In a peristaltic spray pump, three rollers on a turning carrier press a soft tube against a round track. Design the roller.

- It spins freely on a hardened steel pin, 4 mm in diameter, whose axis is 18.6 mm from the carrier's.
- The track's radius is 28 mm. The tube's two walls are 3.0 mm thick together and must be squeezed to 2.4 mm to close.
- The flattened tube is 22.6 mm wide. The carrier's cheeks are 24 mm apart.
- The carrier turns at 1,250 rpm with up to 1.5 N m, which one roller may have to pass on alone.
- No greasing in service; spray may leak in if a tube splits.
- A drone has two pumps, so 30,000 rollers a year.

Speed decides the material. The roller reaches out to 28 - 2.4 = 25.6 mm, so its radius is 7 mm and it turns at 1,250 x 25.6 / 7 = 4,570 rpm on its pin. Plain plastic would run hot, and a needle bearing adds parts that rust. Porous bronze filled with oil lubricates itself.

The drive force at the pin is at most 1.5 / 0.0186 = 81 N, or 0.9 MPa over the 4 x 23.6 mm bearing area, at about 1 m/s. Multiplied, that is about half of the 1.8 MPa m/s that such a bush usually bears, so the margin is not wide. The tube's squeeze adds to it and has to be measured.

The length of 23.6 mm covers the flattened tube with 0.5 mm to spare at each end, and leaves 0.4 mm of end play between the cheeks. The bore is 4.06 mm. A plain cylinder with one through bore can be pressed round a core rod and sintered, which pays at 30,000 a year.

The model, in CadQuery:

```python
"""Pump roller. An oil-filled bronze bush, since it spins at 4600 rpm on its pin"""

import cadquery as cq

ROLLER_D = 14
ROLLER_L = 23.6
ROLLER_PIN = 4


result = (
    cq.Workplane("XY")
    .circle(ROLLER_D / 2)
    .circle((ROLLER_PIN + 0.06) / 2)
    .extrude(ROLLER_L)
)
```
